A flat blade crosses an upright barrel. This part is the upper half of the housing that closes the barrel round it. Five a year, food contact, hot wash.

Heights are from the ram's axis, plan sizes from the barrel's axis, front negative.

- **Lower half:** meets this one at −12 mm. M4 threads at 45.5 mm to each side, at −46, 0 and +46 mm. A 2 mm silicone cord in its face seals the joint; the cord's two ends butt against the wiper's rear, 40.3 mm to each side.
- **Blade:** 74.5 mm wide, top face at −12.2 mm, sliding.
- **Wiper:** upright silicone strip 84 × 10 × 2 mm, centred at height −13.2 mm, plan −56 mm. Its lips need room to bulge.
- **Barrel tube from above:** 76.2 mm outside, 73 mm bore, sealed by a 76 × 2 mm O-ring.
- **Side plates:** inner faces 100 mm apart, each with a round-ended slot 130 × 10 mm centred at −7 mm. They must fix the housing's height.

The ram's carrier comes to −67 mm and may overrun by 3.4 mm. Cutting pushes rearward, 643 N at worst.

Steel slides along this part in wet product, with no grease allowed, so it is food-grade acetal. At five a year it is milled from block.

The body is 99.2 mm wide, which gives it 0.8 mm of play between the plates when cold. From 20 to 80 °C acetal grows 0.5 mm more over this width than the aluminium that spaces the plates, and soaking adds about 0.2 mm, so 0.1 mm is left in the hot wash. A 99.8 mm body would have only 0.2 mm of play, and would jam. The lower half is acetal too and lies between the same plates, so its designer is asked for the same 99.2 mm. That half also presses on a wiper set in the right plate; the plate's designer is asked to make the wiper's recess 0.3 mm shallower, so that the narrower half still squeezes it when cold. The body is 119 mm long, which keeps its front face 7.5 mm from the carrier. A tongue on each side, 9.9 mm high and reaching 6 mm into the plate, sits in the 10 mm slot. The tongues' undersides are level with the parting face, so the slots set the blade's height directly.

The tube enters a 76.5 mm socket 12 mm deep and stops on a shoulder, flush with the 73 mm bore. Over that depth, less the ring groove, 643 N is under 1 MPa. The O-ring groove is 79.3 mm across, and a chamfered mouth leads the tube in.

The wiper's groove is 2 mm wide at its ends, to hold the strip, and 2.7 mm across the blade, where the lips bulge. Screws through six 4.5 mm holes pull the halves together.

CAD program (FreeCAD, mm):

```python
"""Upper throat."""

import FreeCAD as App
import Part
from FreeCAD import Vector

CLEAR = {3: 3.4, 4: 4.5, 5: 5.5, 6: 6.6}
LEAD_IN = 0.5
GUIDE_W = 10
GUIDE_UP = -7
BARREL_D = 76.2
BARREL_WALL = 1.6
BARREL_BORE = BARREL_D - 2 * BARREL_WALL
BLOCK_BORE = 76.5
BLADE_T = 2
BLADE_PLAY = 0.2
PARTING = GUIDE_UP - GUIDE_W / 2
BLADE_UP = PARTING - BLADE_PLAY - BLADE_T / 2
THROAT_W = 99.2  # leaves the acetal room to grow between the plates in a hot wash
THROAT_L = 119
THROAT_TOP = 10
TONGUE_X = 56
TONGUE_W = 9.9
UPPER_SHOULDER = -2
THROAT_SCREWS = [(s * 45.5, y) for s in (-1, 1) for y in (-46, 0, 46)]
RING_GROOVE_D = 79.3
RING_GROOVE_W = 2.7
RING_UP = 5
WIPER_T = 2
WIPER_Y = -56
WIPER_GROOVE = (87, 9.6)
WIPER_ROOM = (76, 2.7)  # across the blade the groove lets the squeezed lips bulge; its ends hold the wiper against the cord
Z = Vector(0, 0, 1)


def pegs(points, way, d, length):
    """Round bosses that start at the points and run along way."""
    return [Part.makeCylinder(d / 2, length, Vector(*p), way) for p in points]


def slot(length, width):
    x = (length - width) / 2
    r = width / 2
    y, z = WIPER_Y, BLADE_UP
    a, b = Vector(-x, y - r, z), Vector(x, y - r, z)
    c, d = Vector(x, y + r, z), Vector(-x, y + r, z)
    return Part.Face(Part.Wire([
        Part.LineSegment(a, b).toShape(),
        Part.Arc(b, Vector(x + r, y, z), c).toShape(),
        Part.LineSegment(c, d).toShape(),
        Part.Arc(d, Vector(-x - r, y, z), a).toShape(),
    ]))


def wiper_groove():
    return [slot(WIPER_GROOVE[0], WIPER_T), slot(*WIPER_ROOM)]


tongue_top = PARTING + TONGUE_W
half = [
    (TONGUE_X - LEAD_IN, PARTING),
    (TONGUE_X, PARTING + LEAD_IN),
    (TONGUE_X, tongue_top - LEAD_IN),
    (TONGUE_X - LEAD_IN, tongue_top),
    (THROAT_W / 2, tongue_top),
    (THROAT_W / 2, THROAT_TOP),
]
outline = half + [(-x, z) for x, z in reversed(half)]
points = [Vector(x, -THROAT_L / 2, z) for x, z in outline]
p = Part.Face(Part.makePolygon(points + points[:1])).extrude(Vector(0, THROAT_L, 0))

cuts = pegs([(0, 0, PARTING)], Z, BARREL_BORE, THROAT_TOP - PARTING)
cuts += pegs([(0, 0, UPPER_SHOULDER)], Z, BLOCK_BORE, THROAT_TOP - UPPER_SHOULDER)
cuts.append(Part.makeCone(BLOCK_BORE / 2, BLOCK_BORE / 2 + LEAD_IN, LEAD_IN, Vector(0, 0, THROAT_TOP - LEAD_IN)))
cuts += pegs([(0, 0, RING_UP - RING_GROOVE_W / 2)], Z, RING_GROOVE_D, RING_GROOVE_W)
cuts += [face.extrude(Z * (WIPER_GROOVE[1] / 2)) for face in wiper_groove()]
cuts += pegs([(x, y, PARTING) for x, y in THROAT_SCREWS], Z, CLEAR[4], THROAT_TOP - PARTING)
for tool in cuts:
    p = p.cut(tool)

result = p.removeSplitter()
Part.show(result)
```
